- Turns 54° clockwise to push a switch's contact carrier rearward, and back to pull it open. 20,000 a year; greased.
- Datum: shaft axis and the carrier's two noses at off; forward positive.
- Noses: at three and nine o'clock, radius 14.3 to 18.8 mm. Flat from there to 6° clockwise; the edge that meets the ramps lies 3° counter-clockwise and 0.2 mm further back.
- Claws on the carrier: same angles, 8 mm thick, inward to radius 17.6 mm, rear faces at +4.95 mm, with their clockwise halves bevelled forward at 47° to clear the steep ramp.
- Travel: still open at 10°, tips touch after 5 mm at 26°, 6.5 mm before 54°. Then three contact springs press 73 N each, and two return springs 11 N each.
- Bearing: fixed post, 27.9 mm tapering to 27.6 mm at its top, +7 mm.
- Star wheel: back at +11.3 mm; two 5 mm dogs, 3.8 mm long, on 11.2 mm radius. They turn 36° freely, then drive with about 2.2 Nm.
- Steel driver: 15 mm across, ends at +10 mm, takes the forward thrust; must be insulated from the carrier.
- Welded contact: 15 Nm.
- Room: 40.8 mm diameter, from -7 mm.

A cup with two opposite helical ribs does both jobs: the ribs' rear faces push the noses, their front faces pull the claws. PA6-GF30 insulates, and moulding forms the ramps along the pull.

- **Steep ramp.** It moves 5.2 mm in 17°, so the contacts cross their gap quickly. On a weld, 15 Nm gives 15 / 0.0175 = 860 N before friction.
- **Gentle ramp.** The last 1.3 mm takes 19°. Against 240 N this needs 0.9 Nm before friction. A friction coefficient of about 0.12, at 16.5 mm radius on the noses and 6 mm on the driver, adds 0.65 Nm: about 1.6 Nm of the star's 2.2 Nm. The steep ramp would need 4.2 Nm even before friction, more than the star gives.
- **Flat lands.** At both ends of travel the carrier cannot turn the rotor back.
- **Ribs.** They are 4 mm thick along the shaft, which leaves 2.9 mm square to the faces of the steep ramp, and stand 3 mm out from the wall. Their roots are highly loaded on a weld and must be tested. Gaps of 45° between them let the claws in at assembly.
- **Floor.** It is 4 mm thick, with curved slots that give the dogs their 36°. A 1.2 mm recess seats the driver and leaves 2.8 mm of insulation.

The model, in CadQuery:

```python
"""Rotor. A cup with two helical ribs: their backs push the contacts shut, their fronts pull them open. It runs greased."""

import math

import cadquery as cq

DRAFT = 0.6
PLAY = 0.25
SHUT_OFF = 3  # lean of the edges along which a mould's halves shut on each other
PITCH = 30
GAP, WEAR = 5, 1.5
STROKE = GAP + WEAR
CAM_IN, CAM_WALL, CAM_OUT, CAM_RIB = 14, 17, 20, 4
TRACK = ((-42, 0), (12, 0), (29, GAP + 0.2), (48, STROKE), (93, STROKE))  # angle and lift; the tips meet at 26 degrees
ROTOR_H = 11.2
ROTOR_PLATE = 4
ROTOR_SEAT = 1.2
LAG = 36
DOG_D, DOG_R, DOG_AT = 5, 11.2, 160
JOURNAL_D = 15


def level(z):
    return cq.Workplane("XY", origin=(0, 0, z))


def polar(radius, angle):
    a = math.radians(angle)
    return radius * math.cos(a), radius * math.sin(a)


def half_turn(body):
    """The same body after a half turn about the shaft."""
    return body.rotate((0, 0, 0), (0, 0, 1), 180)


def under_track(rise):
    """The room behind the rotor's two cam tracks, up to a height above them."""
    bottom = -STROKE - 1
    parts = []
    for (start, low), (end, high) in zip(TRACK, TRACK[1:]):
        sections = []
        for k in range(7):
            x, y = polar(1, start + (end - start) * k / 6)
            top = rise - low - (high - low) * k / 6
            sections.append(
                cq.Workplane(cq.Plane(origin=(0, 0, 0), xDir=(x, y, 0), normal=(y, -x, 0)))
                .center((CAM_IN + CAM_OUT) / 2, (top + bottom) / 2)
                .rect(CAM_OUT - CAM_IN + 2, top - bottom)
                .val()
            )
        parts.append(cq.Solid.makeLoft(sections))
    room = cq.Workplane(obj=parts[0].fuse(*parts[1:]))
    return room.union(half_turn(room), clean=False)


def rib_gaps():
    """The carrier's claws enter between the rotor's ribs."""
    start, end = TRACK[-1][0], TRACK[0][0] + 180
    outer = [polar(PITCH, start + (end - start) * k / 3) for k in range(4)]
    gap = (
        level(0)
        .polyline([polar(CAM_IN - 1, start), *outer, polar(CAM_IN - 1, end)])
        .close()
        .extrude(-STROKE - 1, taper=-SHUT_OFF)
    )
    return gap.union(half_turn(gap))


def dog_outline(z, width):
    """An arc-shaped slot with round ends."""
    start, end = DOG_AT - LAG + 0.6, DOG_AT - 0.6
    middle = (start + end) / 2
    r = width / 2
    (x0, y0), (x1, y1) = polar(DOG_R, start), polar(DOG_R, end)
    (dx0, dy0), (dx1, dy1) = polar(r, start - 90), polar(r, end + 90)
    return (
        level(z)
        .moveTo(*polar(DOG_R + r, start))
        .threePointArc(polar(DOG_R + r, middle), polar(DOG_R + r, end))
        .threePointArc((x1 + dx1, y1 + dy1), polar(DOG_R - r, end))
        .threePointArc(polar(DOG_R - r, middle), polar(DOG_R - r, start))
        .threePointArc((x0 + dx0, y0 + dy0), polar(DOG_R + r, start))
        .close()
        .val()
    )


rotor = (
    level(-STROKE - 0.5)
    .circle(CAM_OUT)
    .extrude(ROTOR_H + STROKE, taper=DRAFT)
    .intersect(under_track(CAM_RIB))
)
rotor = rotor.union(
    level(-STROKE - 0.5).circle(CAM_WALL).extrude(ROTOR_H + STROKE + 0.5, taper=DRAFT)
)
rotor = rotor.cut(
    level(-STROKE - 0.5).circle(CAM_IN + 0.1).extrude(ROTOR_H - ROTOR_PLATE + STROKE + 0.5, taper=DRAFT)
)
rotor = rotor.cut(under_track(0)).cut(rib_gaps())

# Thrust seat for the driver, whose floor insulates the shaft, and slots for the star's dogs
rotor = rotor.cut(level(ROTOR_H).circle(JOURNAL_D / 2 + 0.15).extrude(-ROTOR_SEAT, taper=DRAFT))
dog_slot = cq.Workplane(
    obj=cq.Solid.makeLoft(
        [
            dog_outline(ROTOR_H, DOG_D + PLAY),
            dog_outline(ROTOR_H - ROTOR_PLATE, DOG_D + PLAY - 2 * ROTOR_PLATE * math.tan(math.radians(DRAFT))),
        ],
        True,
    )
)
rotor = rotor.cut(dog_slot).cut(half_turn(dog_slot))

result = rotor
```
